- Needed: 4,000 a year, two for each small tracked robot. The shaft carries a track's sprocket and the last gear of its drive.
- All positions are from the gearbox's middle plane, outward along the axis.
- Inner plain bearing: 3.2 mm bore, 1.8 to 6 mm. The opposite shaft lies beyond its blind end.
- Gear: plastic, bore 3.91 mm, 13.9 to 18.3 mm, to be pressed on.
- Outer plain bearing: 4.2 mm bore, 18.5 to 24.5 mm.
- Both bearings are split along the shaft's axis. The gear is pressed on from the shaft's inner end, the two are laid in one half of the gearbox, and the other half closes over them.
- Sprocket: plastic, bore 4.08 mm with a flat 1.54 mm from the axis, 34.5 to 43.5 mm. A web 1.2 mm thick closes the bore, and an M2 x 5 screw through it holds the sprocket on.
- Load: 0.25 N m in a stall, with 31 N of track pull across the shaft at 42.5 mm. Normal speed 227 rpm.
- Indoors, unsealed, with floor dust.

The track pulls 18 mm outside the outer bearing, so bending there settles the material: 31 N x 18 mm / 6.3 mm³ = 89 MPa. Stainless 303 takes that easily, does not rust in an open bearing and turns and taps well.

The shaft is turned from bar, 41.5 mm long. It is 4 mm in diameter along most of its length and steps down to a 3 mm journal at the inner end. The step stands 0.2 mm off the bearing's face and keeps the shaft from moving inward.

The gear's seat stays at 4 mm, 0.09 mm over the gear's bore, and is to be knurled so that the plastic grips.

A flat 1.5 mm from the axis, 9.2 mm long, turns the sprocket. The end is tapped M2, 6 mm deep. The screw enters 3.8 mm and clamps the sprocket's web against the shaft's end. The outer end is chamfered to lead into the sprocket, and the step to lead into the gear; the inner end's chamfer only breaks its edge.

CAD program (build123d, mm):

```python
"""Output shaft. The knurl under the output gear is not drawn; the flat lies on +x, and the end is tapped M2."""

from build123d import *

RUN = 0.2
BAY_IN = 6
HUB_IN = BAY_IN + RUN
SHAFT_D, JOURNAL_D, JOURNAL_Y, SHAFT_FLAT, FLAT_Y, SHAFT_END, SHAFT_THREAD = 4, 3, 2, 1.5, 34.3, 43.5, 6
SIDE_VIEW = Plane.XZ  # sketches in x and z


def turned(*profile):
    """A solid of revolution about z from (radius, z) corners."""
    with BuildPart() as part:
        with BuildSketch(SIDE_VIEW):
            Polygon(*profile, align=None)
        revolve(axis=Axis.Z)
    return part.part


r, journal = SHAFT_D / 2, JOURNAL_D / 2
with BuildPart() as shaft:
    add(turned((0, JOURNAL_Y), (journal - 0.3, JOURNAL_Y), (journal, JOURNAL_Y + 0.3), (journal, HUB_IN), (r - 0.2, HUB_IN), (r, HUB_IN + 0.2),
               (r, SHAFT_END - 0.3), (r - 0.3, SHAFT_END), (0, SHAFT_END)))
    with Locations((SHAFT_FLAT, 0, FLAT_Y)):
        Box(1, SHAFT_D, SHAFT_END - FLAT_Y, align=(Align.MIN, Align.CENTER, Align.MIN), mode=Mode.SUBTRACT)
    with Locations((0, 0, SHAFT_END)):
        add(turned((0, 0), (1, 0), (1, -SHAFT_THREAD), (0.8, -SHAFT_THREAD), (0.8, -SHAFT_THREAD - 1.5), (0, -SHAFT_THREAD - 2)), mode=Mode.SUBTRACT)

result = shaft.part
```
